Needed: 200 panels a year to close the back of a rack instrument whose sockets, all but one, are carried by circuit boards inside and pushed through from within.

Seen from outside, x from the case's centre line, z up from one cover's outer face:

- Side walls 207 mm apart. Rail grooves bottom at z 1.4 and 86.6, lips reach z 3 and 85; grooves are 3 mm wide and hold 1.5 mm foam.
- Two insulating bosses, 19.8 mm diameter, at (-64, 60) and (-9, 60).
- D sockets at (-43.4, 24.3) and (4.6, 24.3): shells 7.9 mm high, 4.75 mm hexagon posts 33.3 and 25 mm apart, 12.5 mm high flanges behind.
- Modular jack, 16 × 16 mm, at (44.5, 27.8).
- Mains inlet, 30.4 × 22.4 mm, at (62, 55.4).
- M6 ground socket, clamped to this panel, at (78.7, 34). Its nut presses a ring terminal, 10 mm across, against the panel's back: the panel's only connection to protective earth.

The board-mounted sockets must not load the panel.

The panel should locate nothing except the ground socket, so each other opening is a window with play. It is laser-cut in 2 mm 5052 and painted; with no bends and no threads, one cut outline makes the part. Painted all over, though, it would have paint under the ring terminal that earths it, and a mains fault could leave it live. So before painting, a 16 mm circle round the ground socket's hole is masked on the back and stays bare metal, 3 mm beyond the 10 mm ring all round.

At 206.4 × 84.6 mm it has 0.3 mm at every edge and overlaps each lip by 1.3 mm. The 2 mm sheet leaves 1 mm of the groove for the 1.5 mm foam, which presses it against the lips.

The bosses and the inlet get 0.3 mm a side, the modular jack at least 0.4 mm. Each D window is 10.6 mm high and 7.4 mm longer than its post spacing, so the shell and both posts pass through together, while the taller flange behind closes the gap above and below. The ground socket's hole is 6.4 mm, close on its M6 thread. The narrowest web, between that hole and the inlet, is 6.8 mm.

CAD program (CadQuery, mm):

```python
"""Rear panel, drawn flat: y is the brief's z, and z runs outward from the panel's back."""

import cadquery as cq

WIDTH = 213
HEIGHT = 88
WALL = 3
SHEET = 2
PLAY = 0.3
INNER = WIDTH - 2 * WALL
RAIL_WEB = 1.4
PANEL_SIZE = (INNER - 2 * PLAY, HEIGHT - 2 * (RAIL_WEB + PLAY))
CONTROL_Z = 18
MIDLINE, JACK_OFFSET, JACK_Z, RING = -36.5, 27.5, 60, 20.4
JACKS = [(MIDLINE + side * JACK_OFFSET, JACK_Z) for side in (-1, 1)]
D_Z = CONTROL_Z + 6.3
D_WINDOW = 10.6
D_X = {15: -43.4, 9: 4.6}
D_POSTS = {15: 33.3, 9: 25}
MODULAR = (44.5, 27.8)
MODULAR_WINDOW = (17, 16.8)
INLET = (62, 55.4)
INLET_WINDOW = (31, 23)
GROUND, GROUND_HOLE = (78.7, 34), 6.4  # mask a 16 mm circle round it on the back before painting: bare metal for the earth terminal

panel = (
    cq.Workplane("XY")
    .center(0, HEIGHT / 2)
    .rect(*PANEL_SIZE)
    .extrude(SHEET)
)

windows = cq.Workplane("XY").pushPoints(JACKS).circle(RING / 2).extrude(SHEET)
for ways, x in D_X.items():
    windows = windows.union(
        cq.Workplane("XY")
        .center(x, D_Z)
        .rect(D_POSTS[ways] + 7.4, D_WINDOW)
        .extrude(SHEET)
    )
for place, size in (MODULAR, MODULAR_WINDOW), (INLET, INLET_WINDOW):
    windows = windows.union(
        cq.Workplane("XY").center(*place).rect(*size).extrude(SHEET)
    )
windows = windows.union(
    cq.Workplane("XY").center(*GROUND).circle(GROUND_HOLE / 2).extrude(SHEET)
)

result = panel.cut(windows)
```
